A plastering machine's left mast is jacked up from its base. This post stands on the base and guides the mast's hollow foot as it rises. Datum: centre of the post's foot; X to the right, Y toward the wall, Z up, in mm.

- The mast foot is a tube with a 44.8 (X) x 95.6 (Y) bore. When down, it stands at z 0, on the plate that carries the post. It slides up 165 and must still be guided there.
- Nut bodies stick into that bore from its front (−Y) wall, at x 4 to 16, as far as y −38.8.
- A plate inside the mast comes down to z 313.8.
- A hydraulic ram, 31.75 across, stands inside the post on the same axis.
- Plastic wear strips, 23 wide and 285 long, lie on the front face at x −10 and the rear face at x +10. Each takes M4 screws at z 50, 165 and 280. They are faced to fit the bore.
- Side load is 420 N toward or away from the wall.
- Wet, gritty site; 200 a year.

The post has to fit between a ram and a moving tube, so a box tube is the natural shape. I take 41.275 x 76.2 x 3 mm in S235, sawn to length. Inside, it leaves 1.8 mm each side of the ram; outside, 1.8 mm each side to the mast's bore.

The nut bodies settle the depth. The post's front face lies at y −38.1, which clears them by 0.7 mm, and the wear strips fill the rest of the bore.

At 310 mm long it stops 3.8 mm short of the plate when the mast is down, and 145 mm of it is still inside the mast when the jack is fully out. With 420 N at its top the foot sees 130 N m, or about 10 MPa, so strength is no issue.

The strip screws go into holes tapped straight in the wall: 3 mm gives M4 four turns, enough for screws that only locate a strip. The tube is welded down along its front and rear faces only, with 3 mm fillets, and painted. The mast's foot comes down to the plate 1.8 mm from the post's sides, and would land on a bead there; at front and rear it has 9.7 mm of room. At 130 N m each weld carries some 1.7 kN over 33 mm, or about 25 MPa.

The part in FreeCAD (millimetres):

```python
"""Left post. Tapped for two wear strips; the front one lies beside the nuts in the mast's foot."""

import FreeCAD as App
import Part
from FreeCAD import Vector

TUBE_WALL = 3
TUBE_R = 4
SIDES = (-1, 1)
POST_L = 310
POST_W, POST_D = 41.275, 76.2
STRIP_X = 10
STRIP_Z = 20
STRIP_SCREWS = (30, 145, 260)


def prism(w, h, r, length):
    box = Part.makeBox(w, h, length, Vector(-w / 2, -h / 2, 0))
    return box.makeFillet(r, [e for e in box.Edges if e.BoundBox.ZLength > length / 2])


def box_tube(w, h, length):
    outer = prism(w, h, TUBE_R, length)
    inner = prism(w - 2 * TUBE_WALL, h - 2 * TUBE_WALL, TUBE_R - TUBE_WALL, length)
    return outer.cut(inner)


s = -1

p = box_tube(POST_W, POST_D, POST_L)
for face in SIDES:
    for z in STRIP_SCREWS:
        start = Vector(-face * s * STRIP_X, face * POST_D / 2, STRIP_Z + z)
        p = p.cut(Part.makeCylinder(4 / 2, TUBE_WALL, start, Vector(0, -face, 0)))

result = p
Part.show(result)
```
